A copper comb that links six terminals needs insulating behind, above, below and at both ends.

**The comb** (fork undersides z = 0, spine mid-plane y = 0, mid-length x = 0): spine 1.4 mm thick, 101 mm long, up to z = 12.9, upper corners cut 4 mm × 45°. Six forks, 12 mm wide and 1.4 mm thick, at 17.8 mm pitch, flush with the spine's ends, turn to -y on a 1.2 mm inner radius.

**Room:** x = ±53.4, y = -2.1 to 2.9, z = -2 to 16.

**Insulation:** 415 V, self-extinguishing. Any joint needs 6.3 mm of surface path from the copper.

**Loads:** 150 N towards -y on the back; 100 N towards +z must not strip it off the fixed comb. No rattle.

**Temperature:** -25 to +65 °C. **Quantity:** 100,000 a year.

Only 2.9 mm is free beyond each end of the copper, and too little beside the walls for a cap to lap them, so a cap's seam cannot reach 6.3 mm. The ends must be one piece with the walls.

I extrude a rigid, self-extinguishing PVC profile with 1 mm walls: roof, short front wall, long back wall and a lip under the bends. It slides on endwise with 0.2 mm of play round the comb, the forks running along a 3.9 mm opening. Heated dies then upset its overlong ends into solid walls 1 mm thick.

Over the last 2 mm the plastic closes on the spine, and the lip rises 0.8 mm into the end wall, bearing under the end fork. That stops rattle at room temperature and ties lip to roof. The lip thins to about 0.7 mm there.

Pulled upwards, the lip bears on 72 mm of forks: 100 / 72 × 2.8 / (1² / 6) is about 23 MPa, against some 50 MPa for PVC at room temperature. At 65 °C PVC keeps only about half of that: the lip just holds on paper, with next to nothing in hand, so the pull must be tried on hot sleeves before the bar is released. A push on the back closes the play and passes into the spine.

CAD program (CadQuery, mm):

```python
"""Sleeve. As it is once both ends are formed over the comb. z = 0 is the lip's underside, 1.2 mm below the forks' undersides."""

import cadquery as cq

WAYS = 6
PITCH = 17.8
FORK_W = 12
FORK_REACH = 15.5  # in front of the sleeve
SLOT_W = 6.2
SLOT_DEPTH = 8.4
TIP_R = 1
COPPER = 1.4
BEND_R = 1.2
GAP_ANGLE = 35  # the gaps between the forks end this far short of the bend's upper end
NOTCH_R = 0.7  # keeps the punches' corners from chipping
LEAD_IN = 4  # chamfers the spine's upper corners, which lead it into the sleeve
SLEEVE_L = 102.4  # between the end walls
SLEEVE_H = 15.3
OPENING = 3.9  # between the lip and the front wall
CORNER_R = 0.6
NOSE_R = 0.3
WALL = 1
INNER_R = 0.3
PLAY = 0.2  # all round the comb, as it slides in
END_T = 1
RIM = 0.2  # by which an end wall stands proud of the roof and walls
RIM_R = 0.5
FOOT_R = 1.4
LIP_RISE = 0.8  # the lip draws up into the end wall's foot
FORMED_L = 2  # this far in, the plastic closes on the copper and takes up its play
COMB_L = (WAYS - 1) * PITCH + FORK_W
CHANNEL_W = COPPER + 2 * PLAY
SLEEVE_T = CHANNEL_W + 2 * WALL
COMB_Z = WALL + PLAY
COMB_H = SLEEVE_H - 2 * COMB_Z  # leaves a spine of 16 mm2 above the gaps
TIP_Y = -SLEEVE_T / 2 - FORK_REACH
BEND_Y, BEND_Z = -COPPER / 2 - BEND_R, COPPER + BEND_R  # the bend's axis


def make_comb():
    """The spine stands on edge along x; the forks lie on z = 0 and point to -y."""
    comb = (
        cq.Workplane("YZ")
        .moveTo(TIP_Y, 0)
        .lineTo(BEND_Y, 0)
        .tangentArcPoint((COPPER / 2, BEND_Z), relative=False)
        .lineTo(COPPER / 2, COMB_H)
        .lineTo(-COPPER / 2, COMB_H)
        .lineTo(-COPPER / 2, BEND_Z)
        .tangentArcPoint((BEND_Y, COPPER), relative=False)
        .lineTo(TIP_Y, COPPER)
        .close()
        .extrude(COMB_L / 2, both=True)
        .edges("|Y and >Z")
        .chamfer(LEAD_IN)
    )
    # Gaps between the forks, square to the strip where they end
    gaps = (
        cq.Workplane()
        .center(0, -FORK_REACH / 2)
        .rarray(PITCH, 1, WAYS - 1, 1)
        .box(PITCH - FORK_W, FORK_REACH, 2 * FORK_REACH)
        .edges("|Z")
        .fillet(NOTCH_R)
        .rotate((0, 0, 0), (1, 0, 0), 90 - GAP_ANGLE)
        .translate((0, BEND_Y, BEND_Z))
    )
    # Screw slots and rounded prongs
    slots = (
        cq.Workplane()
        .center(0, TIP_Y)
        .rarray(PITCH, 1, WAYS, 1)
        .slot2D(2 * SLOT_DEPTH, SLOT_W, 90)
        .extrude(COPPER)
    )
    return comb.cut(gaps).cut(slots).edges("|Z and <Y").fillet(TIP_R)


def sleeve_section(x, rise=0):
    """A roof, a short front wall, a long back wall and a lip that runs forward under the bends, raised by rise."""
    y_out, y_in = SLEEVE_T / 2, CHANNEL_W / 2
    corners = [  # y, z, radius
        (-y_out, rise, CORNER_R),
        (y_out, rise, CORNER_R),
        (y_out, SLEEVE_H, CORNER_R),
        (-y_out, SLEEVE_H, CORNER_R),
        (-y_out, WALL + OPENING, NOSE_R),
        (-y_in, WALL + OPENING, NOSE_R),
        (-y_in, SLEEVE_H - WALL, INNER_R),
        (y_in, SLEEVE_H - WALL, INNER_R),
        (y_in, rise + WALL, INNER_R),
        (-y_out, rise + WALL, NOSE_R),
    ]
    outline = cq.Wire.makePolygon([cq.Vector(x, y, z) for y, z, _ in corners], close=True)
    section = cq.Face.makeFromWires(outline)
    for y, z, radius in corners:
        corner = min(section.Vertices(), key=lambda v: (v.Center() - cq.Vector(x, y, z)).Length)
        section = section.fillet2D(radius, [corner])
    return section.outerWire()


inner, outer = SLEEVE_L / 2 - FORMED_L, SLEEVE_L / 2
sleeve = cq.Workplane("YZ").add(sleeve_section(0)).toPending().extrude(inner)
# The lip draws up under the end fork
formed = (
    cq.Workplane("YZ")
    .add(sleeve_section(inner))
    .add(sleeve_section(outer, LIP_RISE))
    .toPending()
    .loft()
)
# The channel closes round the spine's end
closure = cq.Workplane(origin=(inner, 0, WALL + OPENING + NOSE_R)).box(
    FORMED_L, CHANNEL_W, SLEEVE_H - 2 * WALL - OPENING - NOSE_R, centered=(False, True, False)
)
# End wall
end_wall = (
    cq.Workplane(origin=(outer, 0, LIP_RISE))
    .box(END_T, SLEEVE_T + 2 * RIM, SLEEVE_H + RIM - LIP_RISE, centered=(False, True, False))
    .edges("|X and >Z")
    .fillet(CORNER_R + RIM)
    .edges("|X and <Z")
    .fillet(FOOT_R)
    .faces(">X")
    .edges()
    .fillet(RIM_R)
)

result = (
    sleeve.union(formed)
    .union(closure)
    .union(end_wall)
    .mirror("YZ", union=True)
    .cut(make_comb().translate((0, 0, COMB_Z)))
)
```
